- Stands still between a pump's end cover and its turning barrel, and connects each cylinder to suction for half a turn and to pressure for the other half.
- Datum: shaft axis. The barrel's face runs 6 mm from the cover's.
- Barrel: ductile iron, 102 mm across, 2,200 rpm, clockwise seen from the drive end. Its nine ports are 8 x 18.5 mm on a 37 mm radius.
- Cover: two kidneys, 8 mm wide and 134° between end centres, on the same radius, centred on opposite sides, midway between the pistons' dead centres.
- A 52 mm bearing cup stands 2.5 mm out of the cover; a 4 mm pin at 47 mm radius, at the pistons' outer dead centre, stands 3.6 mm out and fixes the angle.
- Pressure side 250 bar, suction from an open tank. A spring presses the barrel on with at least 790 N.
- Mineral oil, -25 to 90 °C.
- 3,000 pumps a year, one in each.

An iron barrel slides on this plate at 2,200 rpm, so it is bronze, turned from cast hollow bar, with milled ports and both faces lapped to seal on an oil film. Its 52.1 mm bore centres it on the bearing cup, and a blind hole takes the pin.

Suction is one long kidney, to let oil in freely. Pressure has five short slots instead. The 5.5 mm bridges between them tie the rim to the middle, which 250 bar would otherwise push apart.

Oil between the faces tries to lift the barrel. The sealing lands are therefore only 2.25 mm wide on each side of the ports, with 0.5 mm deep drained reliefs beyond them. By estimate the oil then lifts 93% of the load on the barrel, still to be tested. The same reliefs on the back keep the plate itself from lifting.

Where a cylinder arrives at each port, a notch 1.5 mm wide and 1 mm deep opens it gradually. The notches fix the direction of rotation.

The part in build123d (millimetres):

```python
"""Valve plate."""

import math
from build123d import *

PITCH_R = 37
PLATE_T, PLATE_R, KIDNEY_W, KIDNEY_HALF, LAND = 6, 51, 8, 67, 2.25
PRESSURE_SLOTS, SLOT_HALF, NOTCH_ANGLE, PLATE_DRAINS = 5, 5, 12, 8
TIMING_Y = 47
PIN_D = 4
REAR_BEARING = (25, 52, 16.25, 15, 13, 6.3, 16, 14, 12, -82, 92.3)
UP = (Align.CENTER, Align.CENTER, Align.MIN)
FLIP = Rot(180, 0, 0)


def polar(r, angle):
    return r * math.cos(math.radians(angle)), r * math.sin(math.radians(angle))


def turned(profile):
    """A closed profile of (r, z) about z; a third number is the radius of the arc that ends there."""
    with BuildPart() as piece:
        with BuildSketch(Plane.XZ):
            with BuildLine():
                for a, b in zip(profile, profile[1:] + profile[:1]):
                    RadiusArc(a[:2], b[:2], b[2]) if len(b) > 2 else Line(a[:2], b)
            make_face()
        revolve(axis=Axis.Z)
    return piece.part


def cut(places, steps, point=False, clear=0, lead=0):
    """Stepped holes of (diameter, depth), down from each place; clear carries the mouth outward, and lead chamfers it."""
    profile, z = [(0, clear), *[(steps[0][0] / 2 + lead, 0)] * bool(lead)], clear - lead
    for d, depth in steps:
        profile += [(d / 2, z), (d / 2, -depth)]
        z = -depth
    tool = turned(profile + [(0, z - point * d / 2 * math.tan(math.radians(20)))])
    with Locations(*places):
        add(tool, mode=Mode.SUBTRACT)


def kidney(middle, half, width=KIDNEY_W):
    with BuildSketch() as slot:
        SlotArc(Edge.make_three_point_arc(*[polar(PITCH_R, middle + k * half) for k in (-1, 0, 1)]), width)
    return slot.sketch


LANDS = (PITCH_R - KIDNEY_W / 2 - LAND, PITCH_R + KIDNEY_W / 2 + LAND)
PLATE_BORE, RELIEF, RELIEF_W, NOTCH_W, NOTCH_DEPTH = REAR_BEARING[1] + 0.1, 0.5, 2, 1.5, 1
SLOT_STEP = 2 * (KIDNEY_HALF - SLOT_HALF) / (PRESSURE_SLOTS - 1)
KIDNEYS = [(180, KIDNEY_HALF), *[(k * SLOT_STEP + SLOT_HALF - KIDNEY_HALF, SLOT_HALF) for k in range(PRESSURE_SLOTS)]]
NOTCHES = [(side + KIDNEY_HALF + NOTCH_ANGLE / 2, NOTCH_ANGLE / 2) for side in (0, 180)]  # where the ports arrive, turning clockwise
TIMING_HOLE = (PIN_D + 0.2, 4.2)

with BuildPart() as plate:
    Cylinder(PLATE_R, PLATE_T, align=UP)
    cut([Pos(0, 0, PLATE_T), FLIP], [(2 * LANDS[0], RELIEF), (PLATE_BORE, PLATE_T)])
    with BuildSketch(Plane.XY.offset(PLATE_T), Plane(FLIP)):  # narrow, drained lands on both faces: the oil lifts neither barrel nor plate
        Circle(LANDS[1] + RELIEF_W)
        with PolarLocations(PLATE_R - 3, PLATE_DRAINS, 180 / PLATE_DRAINS):
            Rectangle(8, RELIEF_W)
        Circle(LANDS[1], mode=Mode.SUBTRACT)
    extrude(amount=-RELIEF, mode=Mode.SUBTRACT)
    with BuildSketch(Plane.XY.offset(PLATE_T)):
        add([kidney(*notch, NOTCH_W) for notch in NOTCHES])
    extrude(amount=-NOTCH_DEPTH, mode=Mode.SUBTRACT)
    with BuildSketch():
        add([kidney(*slot) for slot in KIDNEYS])
    extrude(amount=PLATE_T, mode=Mode.SUBTRACT)
    cut([Pos(0, TIMING_Y) * FLIP], [TIMING_HOLE], point=True)

result = plate.part
```
